Each fork of a bag gripper is swung by an air cylinder that sticks out beyond the end of the frame. I need the bracket that joins it to the frame.

The frame is two parallel aluminium profiles, 250 mm apart between their middles. Take their top as height zero and the gripper's centre as origin. Each has a T-slot for M6 nuts along its top middle, and one in its outer face, 140 mm from the centre line and 15 down. Your stretch of profile runs from 200 to 300 mm out.

Two pivot blocks hang under your part, with their tops at zero. Each has two M6 threads, 301 and 329 mm out and 55 mm to the side. The cylinder between them is 64 mm thick, begins at 295 mm and rises 8 mm above zero.

It pulls and pushes with up to 1,450 N. A separate 6 mm plate on top stiffens the overhang. The position is set on site. Dusty hall; 600 a year.

The bracket has to bridge two beams, reach out to the blocks and find its own line on the frame. One laser-cut blank of 3 mm DC01 with two bends does that without welding. The plate on top takes the bending, so thicker sheet would gain little.

The flat part lies on both beams from 208 to 288 mm. Two ears run on to 338 mm, each 40 to 80 mm from the middle at its end. The 80 mm between them lets the 64 mm cylinder stand up through the gap.

At each side a flange turns down over the beam's outer face, with 0.5 mm of play, which makes 281 mm between their inner faces. With 0.1 mm, 0.08 mm of powder on each inner face would leave 0.04 mm in all, and the width between two bends 280 mm apart varies by some 0.3 mm either way, so many brackets would jam. With 0.5 mm, the narrowest still has 1 - 0.16 - 0.3 = 0.54 mm in all. Held with one flange against its beam, the bracket stays square while it is slid along to set the fork. Each has a 7 mm hole, 15 mm down, at the side slot.

Four 7 mm holes lie over the top slots, 223 and 273 mm out, and four of 6.6 mm over the blocks' threads. The ears' corners are rounded, and the piece is powder coated.

The part in build123d (millimetres):

```python
"""Cylinder saddle."""

import math
from dataclasses import dataclass
from functools import cache
from build123d import *

RIGHT, LEFT, BACK, FRONT, UP, DOWN = (Vector(v) for v in [(1, 0, 0), (-1, 0, 0), (0, 1, 0), (0, -1, 0), (0, 0, 1), (0, 0, -1)])
BOTH = (1, -1)
PITCH = {3: 0.5, 4: 0.7, 5: 0.8, 6: 1, 8: 1.25, 10: 1.5, 12: 1.75, 16: 2, 20: 2.5, 24: 3, 27: 2}  # ISO 261, coarse; M27 is the fine rod thread of ISO 4395
CLEARANCE = {3: 3.4, 4: 4.5, 5: 5.5, 6: 6.6, 8: 9, 10: 11, 12: 13.5, 16: 17.5, 20: 22, 24: 26}  # ISO 273, medium
HEAD = {3: 5.5, 4: 7, 5: 8.5, 6: 10, 8: 13, 10: 16, 12: 18, 16: 24, 20: 30}  # ISO 4762


def facing(out, origin=(0, 0, 0)):
    """The plane through origin that looks along out."""
    out = Vector(out)
    return Plane(origin, x_dir=BACK if abs(out.X) > 0.999 else RIGHT - out * out.X, z_dir=out)


def spot(out, origin=(0, 0, 0), turn=0):
    """The place of a piece whose own Z points along out."""
    return facing(out, origin).location * Rot(0, 0, turn)


@dataclass
class Holes:
    """Like holes, with their mouths at the points of a face that looks along out."""
    kind: str  # "tap" and "clear" take the screw's size, "drill" and "ream" the diameter
    size: float
    out: Vector
    points: list
    depth: float
    through: bool = True
    sunk: float = 0  # depth of the counterbore
    fine: float = 0  # pitch of a fine thread
    cone: float = 0  # diameter of the countersink

    @property
    def pitch(self):
        return self.fine or PITCH[self.size]

    @property
    def d(self):
        return CLEARANCE[self.size] if self.kind == "clear" else self.size

    @property
    def drill_d(self):
        return self.size - self.pitch if self.kind == "tap" else self.d - 0.3 * (self.kind == "ream")

    @property
    def drill_depth(self):
        return self.depth + (3 * self.pitch if self.kind == "tap" and not self.through else 0)

    @property
    def sunk_d(self):
        return HEAD[self.size] + (2 if self.size > 6 else 1.5 if self.size == 5 else 1)

    def heads(self, *frames, lift=0):
        """Where the screws bear, on each copy of the piece."""
        return [frame * spot(self.out, Vector(p) + self.out * (lift - self.sunk)) for frame in frames for p in self.points]

    def threads(self):
        return [thread(False, self.size, p, Vector(p) - self.out * self.depth, self.pitch) for p in self.points if self.kind == "tap"]


def tapped(size, out, points, depth, fine=0):
    return Holes("tap", size, out, points, depth, through=False, fine=fine)


def thread(male, size, start, end, pitch=None):
    return {"male": male, "d": size, "pitch": pitch or PITCH[size], "from": list(Vector(start)), "to": list(Vector(end))}


CELL = 30
BEAM_Y = 125
BEAM_Z = -100
BEAM_FACE = BEAM_Y + CELL / 2
BEAM_TOP = BEAM_Z + CELL
TRUNNION_X = 315
TRUNNION_Z = -94
TRUNNION_Y = (40, 70)
SADDLE_X, SADDLE_SHEET = (208, 288, 338), 3
TRUNNION_THICK = TRUNNION_Y[1] - TRUNNION_Y[0]
TRUNNION_CUTS = [Holes("ream", 18, UP, [(0, 0, TRUNNION_THICK)], TRUNNION_THICK), tapped(6, BACK, [(s * 14, BEAM_TOP - TRUNNION_Z, TRUNNION_THICK / 2) for s in BOTH], 15)]


def beyond(thick, *legs):
    """How far out in the blank a place lies behind square bends."""
    return sum(math.pi / 2 * 1.38 * thick + leg for leg in legs)


SADDLE_Y = BEAM_FACE - SADDLE_SHEET + 0.5  # play at each side, for the powder coat and the spread of the bends
SADDLE_HALF = [(SADDLE_X[1], TRUNNION_Y[0], 5), (SADDLE_X[2], TRUNNION_Y[0], 4), (SADDLE_X[2], 80, 8), (SADDLE_X[1], 112, 8), (SADDLE_X[1], SADDLE_Y), (SADDLE_X[0], SADDLE_Y)]
SADDLE_MIDDLE = (SADDLE_X[0] + SADDLE_X[1]) / 2
SADDLE_FEET = [(SADDLE_MIDDLE + t * 25, s * BEAM_Y) for s in BOTH for t in BOTH]
SADDLE_SCREWS = [(TRUNNION_X + x, s * sum(TRUNNION_Y) / 2) for s in BOTH for x, _, _ in TRUNNION_CUTS[1].points]
SADDLE = dict(thick=SADDLE_SHEET, base=SADDLE_HALF + [(x, -y, *r) for x, y, *r in SADDLE_HALF[::-1]],
              flanges=[((SADDLE_X[s > 0], s * SADDLE_Y), (SADDLE_X[s < 0], s * SADDLE_Y), [(-90, 22)]) for s in BOTH],
              holes=[(*p, 6.6) for p in SADDLE_SCREWS] + [(*p, 7) for p in SADDLE_FEET] + [(SADDLE_MIDDLE, s * (SADDLE_Y + beyond(SADDLE_SHEET, CELL / 2 - SADDLE_SHEET)), 7) for s in BOTH])


def outline(corners):
    """A flat face through corners (x, y); a third number rounds that corner."""
    points, ends = [Vector(*c[:2]) for c in corners], []
    for k, corner in enumerate(corners):
        at = points[k]
        if len(corner) < 3:
            ends.append([at])
            continue
        a, b = (points[k - 1] - at).normalized(), (points[(k + 1) % len(points)] - at).normalized()
        half = math.radians(a.get_angle(b)) / 2
        ends.append([at + a * (corner[2] / math.tan(half)), at + (a + b).normalized() * (corner[2] / math.sin(half) - corner[2]), at + b * (corner[2] / math.tan(half))])
    arcs = [Edge.make_three_point_arc(*e) for e in ends if len(e) == 3]
    lines = [Edge.make_line(p[-1], q[0]) for p, q in zip(ends, ends[1:] + ends[:1]) if (p[-1] - q[0]).length > 1e-6]
    return Face(Wire(arcs + lines))


def pad(face, z0, z1, on=Plane.XY, mode=Mode.ADD, taper=0):
    """Extrudes a flat face from z0 to z1 above the plane."""
    extrude(face.moved(on.offset(z0).location), z1 - z0, dir=on.z_dir, taper=taper, mode=mode)


def pierced(face, holes):
    return Face(face.outer_wire(), [Wire.make_circle(d / 2, Plane((x, y, 0))) for x, y, d in holes if face.is_inside((x, y, 0))])


def strip(p, q, start, end):
    """The part of a blank from start to end beyond its edge p to q."""
    p, q = Vector(p), Vector(q)
    out = (q - p).normalized().cross(UP)
    return outline([tuple(v)[:2] for v in (p + out * start, p + out * end, q + out * end, q + out * start)])


def bend_allowance(angle, thick):
    return math.radians(abs(angle)) * 1.38 * thick


def folded(sheet):
    """Sheet metal with inner radii of one thickness. Flanges are (p, q, [(angle, leg), ...]) on edges that run counterclockwise; holes lie in the flat."""
    thick = sheet["thick"]
    with BuildPart(mode=Mode.PRIVATE) as metal:
        pad(pierced(outline(sheet["base"]), sheet["holes"]), 0, thick)
        for p, q, legs in sheet["flanges"]:
            along = (Vector(q) - Vector(p)).normalized()
            out, run, fold = along.cross(UP), 0, Location()
            for angle, leg in legs:
                a, b = Vector(p) + out * run, Vector(q) + out * run
                hinge = Axis(a + UP * (2 * thick if angle > 0 else -thick), along * -math.copysign(1, angle))
                add(Solid.revolve(Face(Wire.make_polygon([a, b, b + UP * thick, a + UP * thick])), abs(angle), hinge).moved(fold))
                fold = fold * Pos(hinge.position) * Location((0, 0, 0), hinge.direction, abs(angle)) * Pos(-hinge.position - out * bend_allowance(angle, thick))
                run += bend_allowance(angle, thick)
                pad(pierced(strip(p, q, run, run + leg), sheet["holes"]), 0, thick, Plane(fold))
                run += leg
    return metal.part


@cache
def make_cylinder_saddle():
    return folded(SADDLE)


result = make_cylinder_saddle()
```
